- Job: closes the top of a spraying drone's body against rain and wash-down; removed by hand for service.
- Datum: x and y from the body's centre, z up from the shell's rim.
- Shell rim, outer edge of a 2.2 mm wall, one quarter, mirrored both ways: (34, 161), (48, 134.5), (84, 134.5), (85.5, 139), (99, 139), (139, 99), (139, 85.5), (134.5, 84), (134.5, 55), (157, 35.5).
- A foam seal on the rim is to be squeezed to 1 mm.
- Four barbs on the shell at x = ±63, 11 wide: undersides at z = -7.9, tips at y = ±137.95.
- A battery is dropped in from above through a funnel 170 × 106, centred at y = 1. Its release needs an opening 90 wide, back to y = 91.
- Foam round that funnel meets the cover at z = 14.8.
- A satellite receiver and a radar look up through it; they reach z = 11.
- Sunlight, spray chemicals. 150 a year.

The receiver and radar rule out metal, and sunlight favours ASA. A thermoformed sheet would need its catches glued on, so I injection mould the cover with them.

The roof is 2.2 mm thick, with its underside at z = 14.8 to press the funnel's foam. The sides slope inward about 8 mm over their 16 mm height, which sheds water and gives draft. The skirt ends 1 mm above the rim, but by itself it would squeeze the foam only where it stands over the shell's wall. In the rim's eight recesses its inner face hangs about 2 mm outside that wall, and at the four corners about 1 mm, so along about half the rim the foam would stay loose and let wash-down in. There a rib inside the skirt, 1.3 mm thick at its foot and also down to z = 1, stands over the shell's wall and squeezes the foam to 1 mm. The rib has a degree of draft on each side, and draws with the core. On the slanted flanks of the bulges at y = ±161, a gap between rib and skirt would be under 1 mm wide, too thin for the core's steel, so the rib fills it. The skirt's foot is about 4 mm thick there, and may show a faint sink mark.

Four loops hang from the skirt in the shell's recesses. Each is 22 mm wide, with a 13 × 9 mm window and a 3 mm bar that snaps under a barb. The bar springs out about 0.7 mm. On a loop about 1.7 mm thick and 10.5 mm long, that strains the plastic by 1.5 × 1.7 × 0.7 / 10.5² = 1.6 %. Two slides in the mould open the windows.

The battery opening follows the funnel and the release bay exactly.

The model, in build123d:

```python
"""Cover. Here z counts from the ground: the shell's rim, the brief's z = 0, is at 386."""

from functools import cache
from build123d import *

ADD = Mode.ADD
CUT = Mode.SUBTRACT
BOTH = (1, -1)
SHELL_WALL = 2.2
SKIRT_Z = 387
TOP_Z = 403
COVER_TOP = [(33, 153), (44, 131), (100, 131), (131, 100), (131, 45), (148, 35)]
COVER_SKIRT = [(36.5, 161), (49, 139), (104, 139), (139, 104), (139, 52), (157, 36)]
SHELL_RIM = [(34, 161), (48, 134.5), (84, 134.5), (85.5, 139), (99, 139), (139, 99), (139, 85.5), (134.5, 84), (134.5, 55), (157, 35.5)]
CATCH_X = 63
CATCH_Z = 378
CATCH_W = 11
LOOP_Y, LOOP_W, LOOP_T, LOOP_BAR = COVER_SKIRT[2][1], 22, 1.7, 3
MOUTH_W, MOUTH_D, BAY_W, BAY_END = 170, 106, 90, 91


def outline(*corners):
    """A sketch through corners (x, y), or (x, y, radius)."""
    with BuildSketch() as sketch:
        Polygon(*[c[:2] for c in corners], align=None)
        for x, y, radius in [c for c in corners if len(c) == 3]:
            fillet(sketch.vertices().sort_by_distance((x, y, 0))[0], radius)
    return sketch.sketch


def mirrored(half):
    """Corners above the x axis, and their images below it."""
    return [*half, *[(c[0], -c[1], *c[2:]) for c in half[::-1]]]


def fourfold(quarter):
    """Corners of a quarter, from the y axis round to the x axis, and their three images."""
    return mirrored([*[(-c[0], *c[1:]) for c in quarter[::-1]], *quarter])


def prism(sketch, start, end, plane=Plane.XY, mode=ADD):
    extrude(plane.offset(start) * sketch, end - start, dir=plane.z_dir, mode=mode)


def block(x, y, z, radius=0, mode=ADD):
    """A box over the ranges x, y and z, its upright edges rounded."""
    prism(outline(*[(x[i], y[j], radius)[:3 if radius else 2] for i, j in ((0, 0), (1, 0), (1, 1), (0, 1))]), *z, mode=mode)


def within(quarter, inset):
    """A whole outline from its quarter, with every side moved inward."""
    corners = [Vector(c) for c in fourfold(quarter)]
    normals = [(b - a).normalized().cross(Vector(0, 0, 1)) for a, b in zip(corners, corners[1:] + corners[:1])]
    return outline(*[tuple(c + (m + n) * inset / (1 + m.dot(n)))[:2] for c, m, n in zip(corners, normals[-1:] + normals, normals)])


def facets(levels, inset=0, mode=ADD):
    """A faceted body through (height, quarter outline, inset) levels."""
    return loft([Pos(0, 0, z) * within(quarter, inset + more) for z, quarter, more in levels], ruled=True, mode=mode)


def span(size, centre=0):
    return centre - size / 2, centre + size / 2


def catch_loft(*levels):
    """Four drafted bodies through (height, width, inner y, outer y) levels, one at each catch."""
    return [loft([Pos(i * CATCH_X, j * (y0 + y1) / 2, z) * outline(*fourfold([(w / 2, (y1 - y0) / 2)])) for z, w, y0, y1 in levels], ruled=True, mode=Mode.PRIVATE) for i in BOTH for j in BOTH]


COVER_LEVELS = [(SKIRT_Z, COVER_SKIRT, 0), (TOP_Z, COVER_TOP, 0)]


def loop_windows(side, reach=LOOP_Y + 1):
    """The openings of two loops, which snap over the shell's barbs."""
    with BuildPart() as windows:
        for i in BOTH:
            block(span(CATCH_W + 2, i * CATCH_X), sorted((side * (LOOP_Y - LOOP_T - 0.5), side * reach)), (CATCH_Z, SKIRT_Z))
    return windows.part


def rim_rib():
    """A drafted ring over the shell's wall; it shows only where the skirt hangs outside that wall."""
    flanks = [(49, 165)]
    with BuildPart() as rib:
        facets([(SKIRT_Z, SHELL_RIM, 0.3), (TOP_Z, SHELL_RIM, 0)])
        facets([(SKIRT_Z, flanks, 0), (TOP_Z, flanks, -0.3)])  # fills the thin gap to the skirt beside the front and rear bulges
        facets([(SKIRT_Z, SHELL_RIM, 1.6), (TOP_Z, SHELL_RIM, 1.9)], mode=CUT)
    return rib.part


def cover_room():
    """The inside of the cover, less the rib that presses the foam on the shell's rim."""
    with BuildPart() as inside:
        room = facets(COVER_LEVELS, SHELL_WALL + 0.2, Mode.PRIVATE)
        add(room.split(Plane.XY.offset(TOP_Z - SHELL_WALL), Keep.BOTTOM))
        add(rim_rib(), mode=CUT)
    return inside.part


@cache
def make_cover():
    with BuildPart() as cover:
        facets(COVER_LEVELS)
        add(cover_room(), mode=CUT)
        add(catch_loft((CATCH_Z - LOOP_BAR, LOOP_W - 0.4, LOOP_Y - LOOP_T, LOOP_Y - 0.15), (SKIRT_Z, LOOP_W, LOOP_Y - LOOP_T - 0.15, LOOP_Y)))
        add([loop_windows(side) for side in BOTH], mode=CUT)
        prism(mouth(), TOP_Z - SHELL_WALL, TOP_Z, mode=CUT)
    return cover.part


def mouth(grow=0):
    """The battery's opening, with the bay of its lock behind."""
    w, d, b, e = MOUTH_W / 2 + grow, MOUTH_D / 2 + grow, BAY_W / 2 + grow, BAY_END + grow
    right = [(w, 1 - d), (w, 1 + d), (b, 1 + d), (b, e - 14), (b - 14, e)]
    return outline(*right, *[(-x, y) for x, y in right[::-1]])


result = make_cover()
```
